- The still core of a drone's outrunner motor: it carries the stator outside and the rotor's two bearings inside.
- Datum: the flat face of the motor mount, z up along the shaft.
- The mount has clearance holes for M4 screws from below at ±26 and ±12. It has a 25 mm recess under the shaft, and is flat round that out to 38 across.
- Bearings: 12 x 28 x 8, one at z = 0 to 8, one at 28 to 36. A wave washer, 0.5 as fitted, goes under the upper one.
- Stator: bore 36, stack 18 high starting at z = 11, bonded on.
- The rotor's bell turns just above z = 36.
- Thrust 370 N upward, through the lower bearing's outer ring. Torque 15.5 N m at peak.
- 1,600 a year, for outdoor use in spray.

Everything here is round and must share one axis, so it is turned from 6061 bar, with both bearing seats bored in one chucking. Only the four M4 threads are added in a jig.

The lower seat is a tight 27.995 and opens at the mount's face, which shuts the ring in. Above it the bore narrows to 25, and that shoulder takes the 370 N. The upper seat is 28.01, so its ring can slide on the wave washer as the motor warms.

The column outside is 35.94, which leaves 0.03 a side for adhesive. The peak torque shears the bond by 15.5 / (0.018 x 2,030 mm²) = 0.42 MPa, which is little. A 42 mm step at z = 11 sets the stator's height.

The foot is a 70 mm flange, 6 thick. That gives the M4 screws one and a half diameters of thread and a wide seat on the mount.

The part in CadQuery (millimetres):

```python
"""Motor base. The mount's face, z = 0 in the brief, lies at z = 42 here."""

import cadquery as cq

MOUNT_TOP = 42
BASE_D, BASE_T, BASE_SCREW, COLUMN_D = 70, 6, (26, 12), 36  # inside of the motor
BEARING_W = 8
FIXED_SEAT, FLOATING_SEAT, WAVE_GAP = 27.995, 28.01, 0.5  # K7 below, where the mount shuts the ring in; H7 above, on a wave washer
STATOR_Z = 53
COLUMN_TOP = 78

BASE_Z = MOUNT_TOP + BASE_T
BASE_OUTSIDE = [
    (COLUMN_D / 2 - 0.53, COLUMN_TOP),
    (COLUMN_D / 2 - 0.03, COLUMN_TOP - 0.5),
    (COLUMN_D / 2 - 0.03, STATOR_Z),
    (21, STATOR_Z),
    (21, BASE_Z),
    (BASE_D / 2 - 0.5, BASE_Z),
    (BASE_D / 2, BASE_Z - 0.5),
    (BASE_D / 2, MOUNT_TOP),
]
WAVE_Z = COLUMN_TOP - BEARING_W - WAVE_GAP
BASE_INSIDE = [
    (FIXED_SEAT / 2 + 0.4, MOUNT_TOP),
    (FIXED_SEAT / 2, MOUNT_TOP + 0.4),
    (FIXED_SEAT / 2, MOUNT_TOP + BEARING_W),
    (12.5, MOUNT_TOP + BEARING_W),
    (12.5, WAVE_Z),
    (FLOATING_SEAT / 2, WAVE_Z),
    (FLOATING_SEAT / 2, COLUMN_TOP - 0.4),
    (FLOATING_SEAT / 2 + 0.4, COLUMN_TOP),
]

# both seats for 6001 bearings
base = (
    cq.Workplane("XZ")
    .polyline([*BASE_OUTSIDE, *BASE_INSIDE])
    .close()
    .revolve(360, (0, 0), (0, 1))
)

# Threads are plain, at their major diameter.
base_holes = (
    cq.Workplane("XY", origin=(0, 0, MOUNT_TOP - 0.5))
    .rarray(2 * BASE_SCREW[0], 2 * BASE_SCREW[1], 2, 2)
    .circle(4 / 2)
    .extrude(BASE_T + 1)
)

result = base.cut(base_holes)
```
